- Datum: midway between two screw bosses, on their tops; x towards the wheel, z up, mm.
- Holds a small gearmotor down in a toy robot's base; 40,000 a year.
- Bosses: y = ±10, for 2.2 mm screws.
- Gearmotor: 12 wide, top at z = 2.5, from x = −16.5 to 7.5. The gearbox is open between its brass plates from x = −0.7 to 2.6. Gears there lie 1.1 below its top, and a pillar starts 3.6 off centre.
- Base wall: outer face x = 8, 2.2 thick. It has a 12.2 wide opening above the gearbox, up to z = 9, which must be closed against fingers.
- Loads: 78 N upwards on the wheel at x = 15.2; children also push and pull the wheel along x.

Pivoting on the motor's inner end, the 78 N at the wheel becomes 78 × 31.7 / 16.5 = 150 N at the screws, or 75 N each. I mould it in ABS, so that one piece can also close the wall; its strength at that load is to be tested.

The clamp is a saddle: 2 mm lugs on the bosses, short legs beside the gearbox and a 2 mm bridge over it. The bridge runs back to x = −11, over the motor, so the clamp can't rock about its screws when the wheel is pushed up.

At the outer end a tongue rises to z = 8.85 and fills the opening in the wall, 0.15 mm short of its top.

A key under the bridge drops 0.8 mm between two of the gearbox plates, with 0.2 mm of play either way, and stops the motor from being pulled out by its wheel. It is 6 mm wide and clears the gears by 0.3 mm and the pillar by 0.6 mm.

The part in build123d (millimetres):

```python
"""Motor clamp."""

from math import radians, tan
from build123d import *

FLIP = (180, 0, 0)
WIDTH = 86
SEAM = 28.5
WALL = 2.2
DRAFT = 0.6  # degrees, on the deep faces
PLAY = 0.15
SLOPE = tan(radians(DRAFT))
SMALL_CLEAR = 2.4
SMALL_BOSS = 4.6
TYRE_D = 34
AXLE_Z = TYRE_D / 2
MOTOR_X = 42.5
MOTOR_W = 12
MOTOR_H = 10
GEARBOX_L = 9
GEAR_PLATE = 0.8
MOTOR_PLAY = 0.1
CLAMP_X, CLAMP_SPAN, CLAMP_SEAT, CLAMP_T, CLAMP_LEG = 35, 20, 19.5, 2, 1.5
CLAMP_W, CLAMP_SHIFT, CLAMP_TAIL, KEY_H, KEY_PLAY = 8.8, 0.9, 24, 0.8, 0.2
UP = (Align.CENTER, Align.CENTER, Align.MIN)
DOWN = (Align.CENTER, Align.CENTER, Align.MAX)


def level(z, way=1):
    """A level plane whose normal points up (1) or down (-1)."""
    return Plane((0, 0, z), x_dir=(1, 0, 0), z_dir=(0, 0, way))


def notch(w, length, h):
    """A drafted notch up from z = 0, w wide in y at its floor and open at both ends in x."""
    with BuildPart() as gap:
        with BuildSketch(Plane.YZ):
            Polygon((-w / 2, 0), (w / 2, 0), (w / 2 + h * SLOPE, h), (-w / 2 - h * SLOPE, h), align=None)
        extrude(amount=length / 2, both=True)
    return gap.part


# A saddle over the gearbox; x points out of the robot from its screws, z = 0 lies on the bosses
under, seat_w = AXLE_Z + MOTOR_H / 2 - CLAMP_SEAT, MOTOR_W + 2 * MOTOR_PLAY
wall_out = WIDTH / 2 - PLAY - CLAMP_X
with BuildPart() as clamp:
    with BuildSketch():
        with Locations((CLAMP_SHIFT, 0)):
            RectangleRounded(CLAMP_W, CLAMP_SPAN + SMALL_BOSS + 1, 2)
    extrude(amount=CLAMP_T)
    with BuildSketch(level(CLAMP_T)):
        with Locations((CLAMP_SHIFT, 0)):
            Rectangle(CLAMP_W, seat_w + 2 * CLAMP_LEG)
    extrude(amount=under, taper=DRAFT)
    with Locations(Location((0, 0, under), FLIP)):
        add(notch(seat_w, 2 * CLAMP_W, under), mode=Mode.SUBTRACT)
    with BuildSketch(level(under)):
        with Locations(((CLAMP_TAIL - CLAMP_X + wall_out - WALL) / 2, 0)):
            Rectangle(wall_out - WALL - CLAMP_TAIL + CLAMP_X, MOTOR_W)
    extrude(amount=CLAMP_T)
    # Tongue that closes the base's wall above the gearbox
    with BuildSketch(level(under)):
        with Locations((wall_out - WALL / 2 - PLAY / 2, 0)):
            Rectangle(WALL + PLAY, MOTOR_W + MOTOR_PLAY)
    extrude(amount=SEAM - PLAY - CLAMP_SEAT - under, taper=DRAFT)
    # Key between the gearbox's plates, against a push or a pull on the wheel
    gap = (GEARBOX_L - 3 * GEAR_PLATE) / 2
    with Locations((MOTOR_X - GEARBOX_L + GEAR_PLATE + gap / 2 - CLAMP_X, 0, under)):
        Box(gap - 2 * KEY_PLAY, MOTOR_W / 2, KEY_H, align=DOWN)
    with GridLocations(0, CLAMP_SPAN, 1, 2):
        Cylinder(SMALL_CLEAR / 2, CLAMP_T, align=UP, mode=Mode.SUBTRACT)

result = clamp.part
```
